Turning this sleeve in its housing shifts a worm along its axis and so sets the backlash of a rotary table. 1 mm inward takes up 0.02 mm.

Stations run outward along the worm from the wheel's centre.

- Housing: bore 66 from 135 to 160; thread M70 × 1.5 from 163 to 180, with a 68.5 core.
- Bearing pair: outside 52, bore 25, at 154 to 184. Inward of it, the worm's shaft is 32 thick.
- A cap with a 52 spigot holds the bearings from outside. Its six M4 screws lie on 60 and enter at 204. Its own O-ring, at 200, seals in the sleeve's 52 seat, and a bar in its rim turns cap and sleeve together.
- A lock ring, M70 × 1.5, sits against the housing, 180 to 198.
- Travel: 6 inward from these positions.
- Thrust: 7.8 kN, either way.
- Gear oil stands 30 above the worm's axis and must stay inside.
- Yearly: 50.

The sleeve has to centre the worm, carry its thrust and move finely. Each task has its own surface, all turned from C45 about one axis.

A plain 66 pilot with 0.02 of play centres it, since a thread alone would let it tilt. Behind that, M70 × 1.5 moves it: one turn takes up 1.5 × 0.02 = 0.03 of backlash, and the full 6 mm takes up 0.12. The front ends at 142, which leaves 7 mm before the bore's floor.

Ten millimetres of thread engage at the start, nearly seven turns. With half of that counted as metal, 7.8 kN shears it at about 7 MPa. The thread runs out to 204, so the lock ring still has its full length after 6 mm of travel.

Inside, the 52 seat ends at a 45 shoulder, which takes inward thrust at 7,800 / 533 = 15 MPa.

An O-ring in the pilot, at 152, holds the oil. At 66.8 across, it passes the housing's 68.5 thread core uncut. Six M4 threads in the end take the cap.

CAD program (CadQuery, mm):

```python
"""Worm cartridge."""

import cadquery as cq

G18, G14, G38, G34 = 9.73, 13.16, 16.66, 26.44  # ISO 228 pipe threads
PITCH = {3: 0.5, 4: 0.7, 5: 0.8, 6: 1, 8: 1.25, 10: 1.5, 12: 1.75, 16: 2, 25: 1.5,
         G18: 0.907, G14: 1.337, G38: 1.337, G34: 1.814}
TAP_DRILL = {3: 2.5, 4: 3.3, 5: 4.2, 6: 5, 8: 6.8, 10: 8.5, 12: 10.2, 16: 14, 25: 23.5, G18: 8.8, G14: 11.8, G38: 15.25, G34: 24.5}
SPIGOT_PLAY = 0.02
GLAND_DEPTH = 0.8
GLAND_WIDTH = 4 / 3
RELIEF_W, RELIEF_DEPTH = 2, 0.5  # undercuts at ground shoulders
JOURNAL_D = 25
THRUST, THRUST_AT = (JOURNAL_D, 52, 15), 154  # 7205 B pair
CARTRIDGE_D = 66
CARTRIDGE_FRONT = 142
CARTRIDGE_BACK = 204
ADJUSTER_D = 70
ADJUSTER_FRONT = 170
CARTRIDGE_SCREWS = (6, 60)  # count, bolt circle diameter
CARTRIDGE_ORING_AT = 152
INPUT_SEAL = (32, 45, 7)
CHAMFER = 1


def groove(d0, d1, start, end):
    """A ring about Z, to be cut from a turned piece."""
    return cq.Workplane("XY", origin=(0, 0, start)).circle(d1 / 2).circle(d0 / 2).extrude(end - start)


def relief(d, z, way):
    """The grinding wheel's undercut at a shoulder; it runs from z along way (1 or -1), in a shaft or a bore."""
    return groove(d - 2 * RELIEF_DEPTH, d + 2 * RELIEF_DEPTH, *sorted((z, z + way * RELIEF_W)))


def outer_gland(bore, z, cord, depth=GLAND_DEPTH):
    """The groove of an O-ring that seals in a bore."""
    return groove(bore - 2 * depth * cord, bore + 1, z - GLAND_WIDTH * cord / 2, z + GLAND_WIDTH * cord / 2)


def tapped(body, count, diameter, d, depth):
    """Blind threads on a bolt circle in the top face, drilled three pitches deeper."""
    for size, deep in ((d, depth), (TAP_DRILL[d], depth + round(3 * PITCH[d]))):
        body = (
            body.faces(">Z").workplane(origin=(0, 0, 0))
            .polarArray(diameter / 2, 0, 360, count)
            .hole(size, deep)
        )
    return body


pilot = CARTRIDGE_D - SPIGOT_PLAY
seal_r, pilot_r, adjuster_r, thrust_r = INPUT_SEAL[1] / 2, pilot / 2, ADJUSTER_D / 2, THRUST[1] / 2

cartridge = (
    cq.Workplane("XZ")
    .polyline([
        (seal_r, CARTRIDGE_FRONT),
        (pilot_r - CHAMFER, CARTRIDGE_FRONT),
        (pilot_r, CARTRIDGE_FRONT + CHAMFER),
        (pilot_r, ADJUSTER_FRONT),
        (adjuster_r - CHAMFER, ADJUSTER_FRONT),
        (adjuster_r, ADJUSTER_FRONT + CHAMFER),
        (adjuster_r, CARTRIDGE_BACK - CHAMFER),
        (adjuster_r - CHAMFER, CARTRIDGE_BACK),
        (thrust_r + CHAMFER, CARTRIDGE_BACK),
        (thrust_r, CARTRIDGE_BACK - CHAMFER),
        (thrust_r, THRUST_AT),
        (seal_r, THRUST_AT),
    ])
    .close()
    .revolve(360, (0, 0, 0), (0, 1, 0))
    .cut(relief(pilot, ADJUSTER_FRONT, -1))
    .cut(outer_gland(CARTRIDGE_D, CARTRIDGE_ORING_AT, 2))
)
cartridge = tapped(cartridge, *CARTRIDGE_SCREWS, 4, 11)

result = cartridge
```
